Outlet connection on the front of a liquid container; a removable tap is pushed on and held by a nut.

- Datum: the container's flat outer face, HDPE, 2.2 mm thick, with a 24 mm hole. The face is flat over a 42 mm circle round the hole.
- The tap's end face must stop 20 mm from the datum.
- Tap socket: 16.7 mm bore. At its mouth is a gland of 20.2 mm diameter, 3.8 mm deep, with an O-ring of 15.54 x 2.62 mm.
- Nut: internal 1-1/8 in x 12 thread, from 6 to 21 mm off the datum, tightened by hand to 1.5 N·m.
- The ring should stay sealed while the nut is being done up.
- Passage: at least 10 mm bore. Head 3.5 kPa.
- Water, ethanol, bleach; -20 to 80 °C. No adhesive in contact with the liquid.
- 20,000 a year.

With adhesive ruled out and an HDPE wall to join, the boss is HDPE too and is spin-welded. A 24 mm pilot fills the hole's 2.2 mm depth and centres it, and a 40 mm flange gives the weld its area.

Injection moulding gives the thread and seal surface their accuracy. Two splits form the thread. The nipple lies in a one-piece cavity, because a parting line under the O-ring could leak.

The nipple is 16 mm in diameter and 9 mm long. In the 20.2 mm gland it leaves 2.1 mm for a 2.62 mm cord, a squeeze of about 20%. A 16.5 mm bead near the tip holds the ring once it has snapped over.

The bore is about 20 mm under the thread, which keeps that wall near 2.85 mm, and then narrows to 11.5 mm at the tip. The shoulder at 20 mm is the tap's stop.

The part in build123d (millimetres):

```python
"""Boss."""

from build123d import *

WALL = 2.2
BOSS_FOOT_D = 40
BOSS_FOOT = 4
BOSS_D = 28.575
BOSS_L = 20
PORT_D, BOSS_BORE, BORE_D = 24, 20, 11.5
NIPPLE_D, NIPPLE_L, SNAP_D = 16, 9, 16.5  # the O-ring snaps over a bead of SNAP_D


def boss_bore():
    """Narrows from the container to the nipple"""
    wide, narrow, tip = BOSS_BORE / 2, BORE_D / 2, BOSS_L + NIPPLE_L
    with BuildPart() as part:
        with BuildSketch(Plane.XZ):
            Polygon((0, -WALL), (wide + 0.3, -WALL), (wide, BOSS_L - 5), (narrow + 0.2, BOSS_L - 2), (narrow, tip), (0, tip), align=None)
        revolve(axis=Axis.Z)
    return part.part


port, foot, r, nipple, bead, tip = PORT_D / 2, BOSS_FOOT_D / 2, BOSS_D / 2, NIPPLE_D / 2, SNAP_D / 2, BOSS_L + NIPPLE_L
with BuildPart() as part:
    with BuildSketch(Plane.XZ) as outline:
        Polygon((0, -WALL), (port, -WALL), (port, 0), (foot, 0), (foot, BOSS_FOOT - 0.2), (r, BOSS_FOOT),  # pilot and welding flange
                (r, BOSS_L - 1), (r - 1, BOSS_L), (nipple + 0.03, BOSS_L),
                (nipple - 0.03, tip - 5), (bead, tip - 4), (bead - 0.02, tip - 2), (nipple - 0.6, tip), (0, tip), align=None)
        for corner in ((foot, BOSS_FOOT), (r, BOSS_FOOT), (nipple, BOSS_L)):
            fillet(outline.vertices().sort_by_distance(corner)[0], 1)
    revolve(axis=Axis.Z)
    add(boss_bore(), mode=Mode.SUBTRACT)

result = part.part
```
